Turning shoulder of a robot arm, 400 a year, IP54. Datum: floor and vertical axis J1; x forward; mm.

- J1 reducer, below: face z 262, pilot 250, fourteen M10 on 233. Its 208 mm gear runs at z 296–314; above are a bearing 95 × 10 from z 320 and a 75 mm seal from z 332.
- J1 motor, upright: 132 from J1, towards +y, face z 346.
- J2 axis, along y: x 150, z 455. Reducer face y −25, pilot 200, sixteen M10 on 219; motor face y 46.
- Both motors: 155 square, pilot 130, four M10 on 165.
- J1 stop bar, 19.8 wide: at 200°, radius 128, M6 at z 320 and 337.
- J2 stop pin, 32 across: radius 160, y −90 to −72, sweeps −82° to 173° from upright.
- Cable box: z 347, M4 at x −104, y −52 and 44. Cable clamp: x −60, M5 at y ±26.
- Cable tube, 60 across, fixed to the base: up J1 through the seal, to z 356.
- Second cable clamp, on the drum: −65° from upright, radius 139, y −22, one M6.
- Zero blocks, each on two M5 20 apart: J1's at 20°, radius 131, z 292; J2's on the drum, 82° from upright, radius 139, y −47.
- Grease: two M10 plugs for the J1 gear room, two for the J2 reducer.
- Loads: J2 4,000 N m; J1 tilting 3,920 N m; stop bar 42 kN; J2 stop lugs 77 kN, at which the pin bends in a crash.

Two joints, two motors and a stop meet here, so the part is a casting. Crash forces ask for ductile iron, and its weight lies near J1, where it adds little inertia. It is sand cast round two cores and machined from several sides.

A 268 mm round deck covers the J1 gear; its 212 mm room leaves 2 mm round the teeth. A 286 mm drum on a broad web carries J2.

Two motors 155 mm square stand close together. I set the J1 motor 3° behind the y axis, which leaves 1.9 mm between the frames; without that they would overlap by 5 mm.

The J2 reducer and motor seats face opposite ways. A 50 mm bore cut with the reducer's seat serves as the datum for centring the motor's seat.

The stop bar lies in a 20 mm slot, so the slot's walls take the 42 kN and the M6 screws only hold it in. Below z 298 the metal is cut back to give it room to bend. Two lugs on the drum meet the J2 pin.

CAD program (CadQuery, mm):

```python
"""Turret."""

import math
import cadquery as cq

SHOULDER_X, SHOULDER_Z = 150, 455
PITCH = {3: 0.5, 4: 0.7, 5: 0.8, 6: 1, 8: 1.25, 10: 1.5, 12: 1.75, 16: 1.5, 20: 1.5, 25: 1.5, 32: 1.5}  # from M16 on, the fine pitch of glands and sockets
TAP_DRILL = {3: 2.5, 4: 3.3, 5: 4.2, 6: 5, 8: 6.8, 10: 8.5, 12: 10.2, 16: 14.5, 20: 18.5, 25: 23.5, 32: 30.5}
POINT = 0.3  # height of a drill's point, per mm of diameter
LEAD_IN = 0.5
FLOAT = 0.5  # behind the outer ring of each added bearing: the reducers' own bearings locate the shafts
FIT = True
STOCK = 3  # on the machined faces of castings
DRAFT = 1.2


def on(way, level, a=0, b=0):
    """The plane that faces `way` at `level`; a, b are the other two coordinates of its origin, in the order x, y, z."""
    sign = 1 if way[0] == "+" else -1
    origin, x_dir, z_dir = {"X": ((level, a, b), (0, 1, 0), (sign, 0, 0)),
                            "Y": ((a, level, b), (1, 0, 0), (0, sign, 0)),
                            "Z": ((a, b, level), (1, 0, 0), (0, 0, sign))}[way[1]]
    return cq.Plane(origin, x_dir, z_dir)


def polar(r, angle):
    return r * math.cos(math.radians(angle)), r * math.sin(math.radians(angle))


def clock(r, angle, x=0, z=0):
    """A place (x, z) at an angle forward of upright, seen from (x, z)."""
    up, forward = polar(r, angle)
    return x + forward, z + up


def ring(pcd, count, start=0):
    return [polar(pcd / 2, start + 360 * k / count) for k in range(count)]


def round_j1(r, angle, z):
    """A plane that faces away from J1; its x points up."""
    return cq.Plane((*polar(r, angle), z), (0, 0, 1), (*polar(1, angle), 0))


def round_j2(r, angle, y):
    """A plane that faces away from J2; its x lies along that axis."""
    (x, z), (dx, dz) = clock(r, angle, SHOULDER_X, SHOULDER_Z), clock(1, angle)
    return cq.Plane((x, y, z), (0, 1, 0), (dx, 0, dz))


def spun(profile, place=cq.Plane.XY()):
    """The solid of a closed (r, z) profile, revolved about the plane's normal."""
    points = [p for p, q in zip(profile, profile[1:] + profile[:1]) if math.dist(p, q) > 1e-6]
    section = cq.Plane(place.origin, place.xDir, place.yDir * -1)
    return cq.Workplane(section).polyline(points).close().revolve(360, (0, 0, 0), (0, 1, 0))


def peg(place, d, height, draft=DRAFT):
    """A round boss with draft."""
    return spun([(0, 0), (d / 2, 0), (d / 2 - height * math.tan(math.radians(draft)), height), (0, height)], place)


def slab(place, w, h, r, height, draft=DRAFT):
    """A boss with round corners and draft."""
    less = height * math.tan(math.radians(draft))
    foot, top = [cq.Sketch().rect(w - 2 * inset, h - 2 * inset).vertices().fillet(max(r - inset, 1)) for inset in (0, less)]
    return cq.Workplane(place).placeSketch(foot, top.moved(cq.Location((0, 0, height)))).loft(ruled=True)


def prism(place, points, reach):
    """A polygon on the plane, drawn out `reach` to both sides."""
    return cq.Workplane(place).polyline(points).close().extrude(reach, both=True)


def holes(face, at, d, depth, kind="drill", sink=None, over=0):
    """Like holes into a face. kind: "drill" (through), "tap" or "tap through".
    sink: counterbore (d, depth); over: how far metal stands above the face."""
    drill, full = d, depth
    if kind.startswith("tap"):
        drill, full = TAP_DRILL[d], depth + 2.5 * PITCH[d] * (kind == "tap")
    mouth, sunk = sink or (d, 0)
    profile = [(0, over), (mouth / 2, over)]
    if sink:
        profile += [(mouth / 2, -sunk), (d / 2, -sunk)]
    profile += [(d / 2, -depth), (drill / 2, -depth), (drill / 2, -full), (0, -full - POINT * drill)]
    tool = spun(profile).val()
    return cq.Workplane(face).pushPoints(at).eachpoint(lambda place: tool.moved(place), True)


def seat(face, steps, over=0):
    """A stepped bore: (d, depth) from the widest on; (d, depth, FIT) has a lead-in, and is finished to H7. Depth 0 faces a boss."""
    profile, top = [(0, over)], over
    for d, depth, *fit in steps:
        profile += [(d / 2 + LEAD_IN, top), (d / 2, top - LEAD_IN)] if fit else [(d / 2, top)]
        top = -depth
        profile.append((d / 2, top))
    return spun(profile + [(0, top)], face)


def flat(face, w, h, r, over):
    """A milled flat, w by h with corners of r; all above it is cut away, as high as `over`."""
    return slab(face, w, h, r, over, 0)


BIG_PILOT, BIG_BOLTS = 130, ring(165, 4, 45)
TURRET_SEAT = 262
J1_MOTOR_Z = 346
J1_MODULE = 2
J1_GEAR_TEETH = 102
J1_PINION_TEETH = 30
J1_MOTOR_ANGLE = 3  # behind the y axis, to clear the J2 motor
J1_MOTOR_X, J1_MOTOR_Y = polar(J1_MODULE * (J1_GEAR_TEETH + J1_PINION_TEETH) / 2, 90 + J1_MOTOR_ANGLE)
J1_BEARING_Z = 320
J1_CASE_BOLTS = ring(233, 14)
J2_SEAT_Y = -25
J2_MOTOR_Y = 46
J2_SEAL_Y = 32
J2_CASE_BOLTS = ring(219, 16)
J1_STOP_ANGLE = 20
DOG_SLOT = 20
DOG_ANGLE = J1_STOP_ANGLE + 180
DOG_Z = 292
DOG_FLAT = 128
DOG_ROOT = 298
DOG_BOLTS = [(28, 0), (45, 0)]
ZERO_BOLTS = [(0, -10), (0, 10)]
J1_ZERO_Z = 292
J2_ZERO_ANGLE = 82
J2_ZERO_Y = -47
TURRET_FLAT = 131
DRUM_FLAT = 139
J2_PIN_R = 160
J2_LUG_ANGLES = (187, -96)
J2_LUG_END = -88
HARNESS_CLAMP_SCREW, HARNESS_CLAMP_BOLTS = 6, [(0, 0)]
J1_CLAMP_SCREW, J1_CLAMP_BOLTS = 5, [(0, -26), (0, 26)]
TURRET_D, TURRET_LIP, DECK_TOP, GEAR_ROOM_D = 268, 4, 352, 212
DRUM_D, DRUM_NEAR, DRUM_FAR, MOTOR_BOSS_D = 286, -58, 12, 206
PEDESTAL = [(60, 268), (138, 268), (38, 345)]  # corners of the web under the drum
MOTOR_SHELF, SHELF_END, SHELF_UNDER, LOBE_D, LOBE_UNDER = 170, 214, 322, 96, 282
JUNCTION_AT, JUNCTION_Z, JUNCTION_BOLTS, J1_CLAMP_X, CLAMP_ANGLE, CLAMP_Y = (-104, -4), 347, [(0, -48), (0, 48)], -60, -65, -22
DOG_PAD = [(100, 0), (118, 62), (150, 24), (150, -30), (143, -52), (102, -85)]  # outward and sideways
BAND, BAND_AT, RIM_SCREWS = (52, 78), (-28, 305), [clock(131, angle) for angle in (8, 72, 104)]
TURRET_PORTS = [(11, 294), (11, 328)]
J2_FACE = on("-Y", J2_SEAT_Y, SHOULDER_X, SHOULDER_Z)
J2_MOTOR_FACE = on("+Y", J2_MOTOR_Y, SHOULDER_X, SHOULDER_Z)
J1_MOTOR_FACE = on("+Z", J1_MOTOR_Z, J1_MOTOR_X, J1_MOTOR_Y)
TURRET_CUTS = {
    "J1 reducer seat": seat(on("-Z", TURRET_SEAT - TURRET_LIP), [(TURRET_D + 10, 0), (250, TURRET_LIP, FIT)], 7),
    "gear room": seat(on("-Z", TURRET_SEAT), [(GEAR_ROOM_D, J1_BEARING_Z - STOCK - TURRET_SEAT)]),
    "bearing and seal seats": seat(on("-Z", J1_BEARING_Z), [(120, 0), (95, 10 + FLOAT, FIT), (88, 12), (75, 20, FIT), (64, 36)], STOCK + 1),
    "J1 case screws": holes(on("-Z", TURRET_SEAT), J1_CASE_BOLTS, 10, 19, "tap"),
    "J1 motor shelf": flat(on("+Z", J1_MOTOR_Z, 0, 146), MOTOR_SHELF + 70, 188, 32, 8),
    "J1 motor seat": seat(J1_MOTOR_FACE, [(BIG_PILOT, 4, FIT), (70, 28)]),
    "J1 motor screws": holes(J1_MOTOR_FACE, BIG_BOLTS, 10, 16.5, "tap"),
    "junction flat": flat(on("+Z", JUNCTION_Z, JUNCTION_AT[0] + 14, JUNCTION_AT[1]), 88, 120, 8, 7),
    "J1 clamp screws": holes(on("+Z", JUNCTION_Z, J1_CLAMP_X), J1_CLAMP_BOLTS, J1_CLAMP_SCREW, 12, "tap"),
    "junction screws": holes(on("+Z", JUNCTION_Z, *JUNCTION_AT), JUNCTION_BOLTS, 4, 8, "tap"),
    "J2 reducer seat": seat(J2_FACE, [(243, 0), (200, 19, FIT)], STOCK + 1),
    "J2 datum bore": seat(on("-Y", 5, SHOULDER_X, SHOULDER_Z), [(64, 0), (50, J2_MOTOR_Y, FIT)], STOCK + 1),  # cut with the reducer's seat; the motor's seat is centred on it
    "rim screws": holes(on("-Y", DRUM_NEAR, SHOULDER_X, SHOULDER_Z), RIM_SCREWS, 4, 8, "tap"),
    "J2 case screws": holes(J2_FACE, J2_CASE_BOLTS, 10, 18, "tap"),
    "J1 grease ports": holes(on("-Y", -TURRET_D / 2 + 2), TURRET_PORTS, 10, 34, "tap through", (15, 1), 3),
    "J2 motor seat": seat(J2_MOTOR_FACE, [(MOTOR_BOSS_D + 2, 0), (BIG_PILOT, 4, FIT), (62, J2_MOTOR_Y - J2_SEAL_Y, FIT)], STOCK + 1),
    "J2 motor screws": holes(J2_MOTOR_FACE, BIG_BOLTS, 10, 17, "tap"),
    "J2 grease ports": holes(J2_MOTOR_FACE, ring(176, 2, 90), 10, 11, "tap"),
    "J2 grease ways": holes(J2_MOTOR_FACE, ring(176, 2, 90), TAP_DRILL[10], 48),
    "J1 zero flat": flat(round_j1(TURRET_FLAT, J1_STOP_ANGLE, J1_ZERO_Z), 36, 60, 8, 6),
    "J1 zero screws": holes(round_j1(TURRET_FLAT, J1_STOP_ANGLE, J1_ZERO_Z), ZERO_BOLTS, 5, 13, "tap"),
    "dog relief": flat(round_j1(DOG_FLAT, DOG_ANGLE, DOG_ROOT - 27), 54, 136, 8, 26),
    "dog slot": flat(round_j1(DOG_FLAT, DOG_ANGLE, DOG_ROOT + 27), 80, DOG_SLOT, 8, 26),
    "dog screws": holes(round_j1(DOG_FLAT, DOG_ANGLE, DOG_Z), DOG_BOLTS, 6, 16, "tap"),
    "J2 zero flat": flat(round_j2(DRUM_FLAT, J2_ZERO_ANGLE, J2_ZERO_Y - 6), 46, 84, 8, 6),
    "J2 zero screws": holes(round_j2(DRUM_FLAT, J2_ZERO_ANGLE, J2_ZERO_Y), ZERO_BOLTS, 5, 11, "tap"),
    "clamp flat": flat(round_j2(DRUM_FLAT, CLAMP_ANGLE, CLAMP_Y), 88, 76, 8, 6),
    "clamp screw": holes(round_j2(DRUM_FLAT, CLAMP_ANGLE, CLAMP_Y), HARNESS_CLAMP_BOLTS, HARNESS_CLAMP_SCREW, 12, "tap"),
}
LUG_FACE = cq.Location(round_j2(J2_PIN_R - 14, J2_LUG_ANGLES[0], -70)) * cq.Location((0, 0, 0), (1, 0, 0), -90) * cq.Location((0, 0, 16))
LUG_HOLE = holes(cq.Plane(LUG_FACE), [(0, 0)], 6, 8, "tap", over=1)


def tangent(point, r, side):
    """Where a line from the point touches a circle round J2."""
    dx, dz = point[0] - SHOULDER_X, point[1] - SHOULDER_Z
    x, z = polar(r, math.degrees(math.atan2(dz, dx) + side * math.acos(r / math.hypot(dx, dz))))
    return SHOULDER_X + x, SHOULDER_Z + z


def turret_form():
    fall = lambda y: abs(y) * math.tan(math.radians(DRAFT))
    low, reach = TURRET_SEAT - TURRET_LIP - 5.5, SHELF_END + 10
    roof = prism("YZ", [(-reach, low + fall(reach)), (0, low), (reach, low + fall(reach)), (reach, DECK_TOP - fall(reach)), (0, DECK_TOP), (-reach, DECK_TOP - fall(reach))], TURRET_D)
    form = (
        cq.Workplane("XY", origin=(0, 0, low - 1))
        .circle(TURRET_D / 2)
        .extrude(DECK_TOP + 2 - low)
        .faces(">Z").edges().fillet(9)
    )
    shelf = prism("XY", [(-MOTOR_SHELF / 2 - 4, 0), (MOTOR_SHELF / 2 + 4, 0), (MOTOR_SHELF / 2, SHELF_END - 14), (MOTOR_SHELF / 2 - 14, SHELF_END), (14 - MOTOR_SHELF / 2, SHELF_END), (-MOTOR_SHELF / 2, SHELF_END - 14)], 400)
    form = form.union(shelf.intersect(prism("YZ", [(0, SHELF_UNDER - fall(reach)), (reach, SHELF_UNDER), (reach, DECK_TOP + 1), (0, DECK_TOP + 1)], TURRET_D)))
    lobe = (
        cq.Workplane(on("+Z", LOBE_UNDER - 6, J1_MOTOR_X))
        .moveTo(-LOBE_D / 2, J1_MOTOR_Y)
        .lineTo(-LOBE_D / 2 - 3, 60)
        .lineTo(LOBE_D / 2 + 3, 60)
        .lineTo(LOBE_D / 2, J1_MOTOR_Y)
        .threePointArc((0, J1_MOTOR_Y + LOBE_D / 2), (-LOBE_D / 2, J1_MOTOR_Y))
        .close()
        .extrude(SHELF_UNDER - LOBE_UNDER + 10)
    )
    form = form.union(lobe.intersect(prism("YZ", [(0, LOBE_UNDER - fall(reach)), (reach, LOBE_UNDER), (reach, DECK_TOP), (0, DECK_TOP)], TURRET_D)))
    pad = prism(cq.Plane((0, 0, 0), (*polar(1, DOG_ANGLE), 0), (0, 0, 1)), DOG_PAD, 400)
    form = form.union(pad.intersect(prism("YZ", [(-reach, DOG_ROOT - 4 + fall(reach)), (0, DOG_ROOT - 4), (reach, DOG_ROOT - 4 + fall(reach)), (reach, DECK_TOP + 1), (-reach, DECK_TOP + 1)], TURRET_D)))
    form = form.union(slab(on("-Y", -100, *BAND_AT), *BAND, 6, TURRET_D / 2 - 101))
    form = form.intersect(roof)
    front, rear = tangent(PEDESTAL[1], DRUM_D / 2, 1), tangent(PEDESTAL[2], DRUM_D / 2, -1)
    for amount, end in ((-DRUM_NEAR, "<Y"), (-DRUM_FAR, ">Y")):
        half = (
            cq.Workplane("XZ")
            .moveTo(*rear)
            .lineTo(*PEDESTAL[2])
            .lineTo(*PEDESTAL[0])
            .lineTo(*PEDESTAL[1])
            .lineTo(*front)
            .threePointArc((SHOULDER_X, SHOULDER_Z + DRUM_D / 2), rear)
            .close()
            .extrude(amount, taper=DRAFT)
        )
        form = form.union(half.faces(end).edges().fillet(5))
    form = form.union(peg(on("+Y", 0, SHOULDER_X, SHOULDER_Z), MOTOR_BOSS_D + 4, J2_MOTOR_Y + STOCK, 3))
    for angle in J2_LUG_ANGLES:
        (x, z), (dx, dz) = clock(J2_PIN_R - 8, angle, SHOULDER_X, SHOULDER_Z), clock(1, angle)
        lug = slab(cq.Plane((x, 0, z), (dz, 0, -dx), (0, -1, 0)), 36, 44, 9, -J2_LUG_END)
        form = form.union(lug.faces("<Y").edges().fillet(4))
    return form


def turret_rooms():
    r, boss = GEAR_ROOM_D / 2 - STOCK, J1_BEARING_Z - STOCK
    gears = spun([(0, 248), (r, 248), (r, 330), (r - 5, 335), (64, 335), (56, boss), (44.5, boss), (44.5, 327), (29, 327), (29, 358), (0, 358)])
    gears = gears.cut(slab(on("+Z", boss + 4, 0, 105), 190, 130, 8, 30, 0))
    for _, y in J1_CLAMP_BOLTS:
        gears = gears.cut(peg(on("+Z", 326, J1_CLAMP_X, y), 22, 12, 0))  # keep those holes blind
    for d, height in ((76, 28), (64, 62)):
        gears = gears.union(peg(on("+Z", 292, J1_MOTOR_X, J1_MOTOR_Y), d, height, 0))
    drum = [(0, 84), (124, 84), (123, STOCK + 2), (121, STOCK), (97, STOCK), (97, -24), (94, -27), (22, -27), (22, -78), (0, -78)]
    return [gears, spun(drum, J2_FACE)]


features = {**TURRET_CUTS, "lug hole": LUG_HOLE}

piece = turret_form()
for room in turret_rooms():
    piece = piece.cut(room)
for feature in features.values():
    piece = piece.cut(feature)

result = piece
```
